This hollow shaft joins a small motor's rotor to the wave generator of a strain wave gear. It runs at 3,000 rpm with 0.25 Nm at the peak and 23 N of thrust.

Datum: the front bearing's front face, z rearward.

- Wave generator: z -7.7 to -4.0, 8 mm bore with two flats 7.2 apart; it must not creep off.
- Seal lip on Ø10, z -3.1 to -0.1.
- Bearings 10 x 15 x 4 at z 0 and 10.6.
- Motor rotor: 12 mm bore, z 5.1 to 9.5, bonded, with Ø15.8 recesses 1.3 deep at both ends.
- Code ring's hub: 10 mm bore, from z 14.6.
- Inside: a shaft of Ø4.7, and a 4 x 8 x 3 bearing at z 8.8 to 11.8 that must float. Behind it turns a part of up to Ø7.6.
- The output, which turns slowly, ends at z -9.3 in front.

We build 1,500 a year.

A seal lip and two bearings run on this shaft, so it is 42CrMo4, turned with stock on its seats, milled, hardened to 48 HRC and ground in one holding.

The front seat is 0.012 mm over the wave generator's bore. I estimate that this grip alone holds 1.6 Nm, and two flats back it up. A shoulder stops the wave generator behind, and a groove in front takes a retaining ring. The thinnest wall, between flat and bore, is 0.94 mm.

The journals are 10.005 mm for a light press. Between them a collar of Ø13.6 x 0.8 mm sits in the rotor's recess and gives it a stop for bonding.

The bore is 5.3 mm, which clears the inner shaft by 0.3 mm. At the rear it opens to 8.01 mm, so the small bearing slides, with 0.6 mm of room in front of it. That leaves a 1 mm wall under the rear journal.

The part in build123d (millimetres):

```python
"""Rotor shaft. The cam is pressed on up to the shoulder, driven by two flats and kept there by a retaining ring.

Here z starts at the shaft's front end, which is z -8.8 in the brief. A size that ends in _AT is the distance behind the actuator's front face, which lies 21.2 in front of the brief's datum.
"""

import math
from build123d import *

LEAD_IN = 0.3
GLUE_PLAY = 0.04
CAM_GRIP, FLAT_PLAY = 0.012, 0.02  # H6/p5: the grip alone holds 1.6 Nm, against the motor's peak of 0.25
FLOAT_PLAY = 0.01
JOURNAL_GRIP = 0.005
CAM_AT = 13.5
CAM_BORE = 8
CAM_HUB_L = 3.7
CAM_FLATS = 7.2
CLIP_GROOVE_D = 7.6
CLIP_GROOVE_W = 0.5
CLIP_MARGIN = 0.6
ROTOR_SHAFT_AT = CAM_AT - CLIP_GROOVE_W - CLIP_MARGIN
STACK_AT = 25
ROTOR_BORE = 12
ROTOR_RECESS_L = 1.3
BALL_BORE = 10
BALL_W = 4
FRONT_BALL_AT = 21.2
REAR_BALL_AT = 31.8
TAIL_BALL_D = 8
TAIL_BALL_AT = 30
TAIL_FLOAT = 0.6
SHAFT_BORE, SHOULDER_D, COLLAR_D, COLLAR_W, SHAFT_END_AT = 5.3, 11.2, 13.6, 0.8, 37.6


def chamfered(outline):
    """The outline's points (diameter, z), with each chamfer as its two ends."""
    points = []
    for k, (d, z, *size) in enumerate(outline):
        if not size:
            points.append((d, z))
            continue
        for other in (outline[k - 1], outline[(k + 1) % len(outline)]):
            share = size[0] / math.hypot((other[0] - d) / 2, other[1] - z)
            points.append((d + (other[0] - d) * share, z + (other[1] - z) * share))
    return points


def half_section(outside, bore=None):
    """The sketch to revolve. Outside and bore both run from front to rear; without a bore the piece is solid."""
    bore = bore or [(0, outside[0][1]), (0, outside[-1][1])]
    with BuildSketch(Plane.XZ) as section:
        with BuildLine():
            Polyline([(d / 2, z) for d, z in chamfered(outside + bore[::-1])], close=True)
        make_face()
    return section.sketch


def ring(outer, inner, z=0):
    with BuildSketch(Plane.XY.offset(z)) as sketch:
        Circle(outer / 2)
        Circle(inner / 2, mode=Mode.SUBTRACT)
    return sketch.sketch


ROTOR_SHAFT_L, CAM_SHOULDER_Z = SHAFT_END_AT - ROTOR_SHAFT_AT, CAM_AT + CAM_HUB_L - ROTOR_SHAFT_AT
FRONT_SHOULDER_Z, REAR_SHOULDER_Z, COLLAR_Z = FRONT_BALL_AT + BALL_W - ROTOR_SHAFT_AT, REAR_BALL_AT - ROTOR_SHAFT_AT, STACK_AT + ROTOR_RECESS_L - COLLAR_W - ROTOR_SHAFT_AT
JOURNAL_D, TAIL_SEAT_D, TAIL_SEAT_Z = BALL_BORE + JOURNAL_GRIP, TAIL_BALL_D + FLOAT_PLAY, TAIL_BALL_AT - TAIL_FLOAT - ROTOR_SHAFT_AT  # the tail bearing's outer ring floats
CAM_SEAT_D, ROTOR_SEAT_D, FLAT_R = CAM_BORE + CAM_GRIP, ROTOR_BORE - GLUE_PLAY, (CAM_FLATS - FLAT_PLAY) / 2
ROTOR_SHAFT_OUTSIDE = [(CAM_SEAT_D, 0, LEAD_IN), (CAM_SEAT_D, CAM_SHOULDER_Z), (JOURNAL_D, CAM_SHOULDER_Z, 0.4), (JOURNAL_D, FRONT_SHOULDER_Z), (SHOULDER_D, FRONT_SHOULDER_Z),
                       (SHOULDER_D, COLLAR_Z), (COLLAR_D, COLLAR_Z), (COLLAR_D, COLLAR_Z + COLLAR_W), (ROTOR_SEAT_D, COLLAR_Z + COLLAR_W),
                       (ROTOR_SEAT_D, REAR_SHOULDER_Z, LEAD_IN), (JOURNAL_D, REAR_SHOULDER_Z), (JOURNAL_D, ROTOR_SHAFT_L, LEAD_IN)]
ROTOR_SHAFT_INSIDE = [(SHAFT_BORE, 0), (SHAFT_BORE, TAIL_SEAT_Z), (TAIL_SEAT_D, TAIL_SEAT_Z), (TAIL_SEAT_D, ROTOR_SHAFT_L, LEAD_IN)]

with BuildPart() as part:
    revolve(half_section(ROTOR_SHAFT_OUTSIDE, ROTOR_SHAFT_INSIDE), Axis.Z)
    extrude(ring(JOURNAL_D, CLIP_GROOVE_D, CLIP_MARGIN), amount=CLIP_GROOVE_W, mode=Mode.SUBTRACT)
    with BuildSketch():
        with PolarLocations(FLAT_R, 2):
            Rectangle(CAM_BORE, CAM_BORE, align=(Align.MIN, Align.CENTER))
    extrude(amount=CAM_SHOULDER_Z, mode=Mode.SUBTRACT)

result = part.part
```
